Design the rear length of a lens shade's slide. It hinges up 90° for packing. Datum is the joint with the front length, on the lock rod's axis.

The guide has a 5.1 mm gap at the sides, an 8.7 mm slot for a spine above, and is 39 mm wide. The front length brings a tongue 3.4 mm thick with a 0.5 mm washer, on a 2 mm pin 6.2 mm above the axis and 3.1 mm from the joint. Ribs 2 mm long, above axis height and 12 to 18 mm from centre, lap over this piece.

A 4 mm lock rod with a 4.1 mm spring runs lengthwise and pulls on a seat 4 mm from the joint. A stop plate goes on the far end, 63 mm away, on two M3 screws 15 mm either side. Folded, the rail rests on a face 3 mm from the pin. It carries 5, 5 and 6 lens marks and 3.85 N·m. Yearly need: 3,000.

A long piece of constant section suggests an aluminium extrusion, here 6061-T6, milled and black anodised. It is 36 × 5 mm, with a 1.5 mm web, two side ribs that run in the guide, and an 8.6 mm spine that steers it.

The lock rod lies in a channel 4.4 mm wide, milled from below, which avoids drilling a hole 59 mm deep. The channel stops 4 mm short of the joint. That leaves a land with a 2.7 mm hole for the rod's shoulder and spring to seat on.

The spine is 9.2 mm high for the first 18.5 mm, so its back meets the resting face 3 mm from the pin. Further back it drops to 4.9 mm. A fork 3.9 mm wide takes tongue and washer, and its 1.98 mm holes grip the pin.

Two scales are cut as V grooves across the spine, and the third on a bevelled side.

The model, in CadQuery:

```python
"""Folding rail."""

from math import radians, sqrt, tan
import cadquery as cq

SPAN = 86  # rear plate to front frame
M3 = 3
PITCH = {M3: 0.5}
ROOT_R = 0.6
SEAT_H = 4.5
PAD_H = 5.2
CAP_FACE = 7
RAIL_W = 36
RAIL_T = 5
SPINE_W = 8.6
NOSE_END = 26
RAIL_EDGE, RIB_X = 1.8, 15
SPINE_TOP, SLOT_W, SLOT_FLOOR, SLOT_END = 4.9, 2.4, 3, 1.2
RAIL_END = 7.4  # behind the rear plate
LEAD_IN, RAIL_WEB, TROUGH_X = 0.3, 1.5, 12
PIN_Y = 6.2
KNUCKLE_R = 3
KNUCKLE_GAP = 0.1
FORK_HOLE = 1.98
FORK_W = 3.9
FORK_L = 8
REST_L = 18.5  # folded, the back of the rail's long knuckle lies on the neck of the rear frame
LAP_L, LAP_PLAY = 2, 0.04  # the track's side ribs lap over the rail's and key the joint against twist
LAND, LAND_HOLE, CHANNEL_W, CHANNEL_END = 4, 2.7, 4.4, 6.6  # way of the lock rod
TAP_DEPTH = 8
DRILL_DEPTH = 10
TICK_W, TICK_DEPTH, SIDE_TICK = 0.3, 0.25, 1.4
TICKS_LEFT, TICKS_RIGHT, TICKS_SIDE = (2, 16, 23, 31, 39), (4, 18, 26, 33, 40), (6, 20, 24, 33, 38, 48)  # travel for each lens of three series
PIN_Z = KNUCKLE_R + KNUCKLE_GAP
TRACK_L = NOSE_END + SEAT_H - KNUCKLE_GAP
JOINT = SPAN - TRACK_L
RAIL_L = JOINT + RAIL_END


def tapped_hole(size, tapped, drilled):
    """A tapped hole with its drill point, down from the origin."""
    thread, drill = size / 2, (size - PITCH[size]) / 2
    return (
        cq.Workplane("XZ")
        .polyline([(0, 0), (thread, 0), (thread, -tapped), (drill, -tapped), (drill, -drilled), (0, -drilled - drill * tan(radians(31)))])
        .close()
        .revolve(360, (0, 0, 0), (0, 1, 0))
    )


def rail_section():
    """The extrusion's outline: web, spine and two side ribs."""
    low, web, top, half, spine = -RAIL_T / 2, RAIL_WEB - RAIL_T / 2, RAIL_T / 2, RAIL_W / 2, SPINE_W / 2
    right = [(half - RAIL_EDGE, low), (half, low + RAIL_EDGE), (half, top - RAIL_EDGE), (half - RAIL_EDGE, top), (TROUGH_X, top),
             (TROUGH_X, web + ROOT_R), (TROUGH_X - ROOT_R, web), (spine + ROOT_R, web), (spine, web + ROOT_R), (spine, PIN_Y + KNUCKLE_R)]
    return right + [(-x, y) for x, y in right[::-1]]


def tick_z(travel, pointer):
    return JOINT + pointer - travel


# A length of rail from the joint
rail = (
    cq.Workplane("XY")
    .polyline(rail_section())
    .close()
    .extrude(RAIL_L)
    .faces("<Z")
    .edges("<Y")
    .chamfer(LEAD_IN)
)

# Its spine cut down behind the knuckle
rail = rail.cut(
    cq.Workplane("XY")
    .box(2 * SPINE_W, 2 * PIN_Y - SPINE_TOP, RAIL_L, centered=(True, False, False))
    .translate((0, SPINE_TOP, REST_L))
)

# Both side ribs tapped at the far end
for x in (-RIB_X, RIB_X):
    rail = rail.cut(tapped_hole(M3, TAP_DEPTH, DRILL_DEPTH).translate((x, 0, RAIL_L)))

# Round of the knuckle
rail = rail.cut(
    cq.Workplane("YZ")
    .moveTo(PIN_Y, PIN_Z - KNUCKLE_R)
    .threePointArc((PIN_Y + KNUCKLE_R / sqrt(2), PIN_Z - KNUCKLE_R / sqrt(2)), (PIN_Y + KNUCKLE_R, PIN_Z))
    .lineTo(2 * PIN_Y, PIN_Z)
    .lineTo(2 * PIN_Y, PIN_Z - PIN_Y)
    .lineTo(PIN_Y, PIN_Z - PIN_Y)
    .close()
    .extrude(SPINE_W, both=True)
)

# Laps of the side ribs
lap = (
    cq.Workplane("XY")
    .box(RAIL_W - TROUGH_X + 1, RAIL_T + LAP_PLAY, LAP_L + KNUCKLE_GAP, centered=False)
    .translate((TROUGH_X - 1, -LAP_PLAY, 0))
)
rail = rail.cut(lap).cut(lap.mirror("YZ"))

# Fork and the slot along the spine
floor = cq.Workplane("ZX", origin=(0, SLOT_FLOOR, 0))
fork = floor.rect(2 * FORK_L, FORK_W).extrude(2 * PIN_Y).edges("|Y").fillet(SLOT_W / 2)
slot = (
    floor.center((REST_L + RAIL_L) / 2, 0)
    .slot2D(RAIL_L - REST_L - 2 * SLOT_END, SLOT_W)
    .extrude(2 * PIN_Y)
)
rail = rail.cut(fork).cut(slot)

# Channel of the lock rod; a cross slot leaves a flat seat for the rod's shoulder and spring
roof = cq.Workplane("ZX", origin=(0, CHANNEL_W / 2, 0))
channel = roof.center((LAND + RAIL_L) / 2, 0).rect(RAIL_L - LAND, CHANNEL_W).extrude(-RAIL_T)
seat = roof.center(LAND + SLOT_W / 2, 0).slot2D(CHANNEL_END, SLOT_W, 90).extrude(-RAIL_T)
rail = rail.cut(channel).cut(seat)
rail = rail.cut(cq.Workplane("XY").circle(LAND_HOLE / 2).extrude(LAND + 2))

# Hinge pin
rail = rail.cut(
    cq.Workplane("YZ").center(PIN_Y, PIN_Z).circle(FORK_HOLE / 2).extrude(SPINE_W, both=True)
)

# Ticks
spine = cq.Plane(origin=(0, SPINE_TOP, 0), xDir=(0, 0, 1), normal=(-1, 0, 0))
bevel = cq.Plane(origin=(RAIL_W / 2 - RAIL_EDGE, RAIL_T / 2, 0), xDir=(0, 0, 1), normal=(-1, 1, 0))
for plane, ticks, pointer, length in (
    (spine, TICKS_LEFT, PAD_H, RAIL_T),
    (spine, TICKS_RIGHT, PAD_H, -RAIL_T),
    (bevel, TICKS_SIDE, CAP_FACE, -SIDE_TICK * 2**0.5),
):
    marks = cq.Workplane(plane)
    for travel in ticks:
        marks = (
            marks.moveTo(tick_z(travel, pointer) - TICK_W / 2, 0)
            .line(TICK_W / 2, -TICK_DEPTH)
            .line(TICK_W / 2, TICK_DEPTH)
            .close()
        )
    rail = rail.cut(marks.extrude(length))

result = rail
```
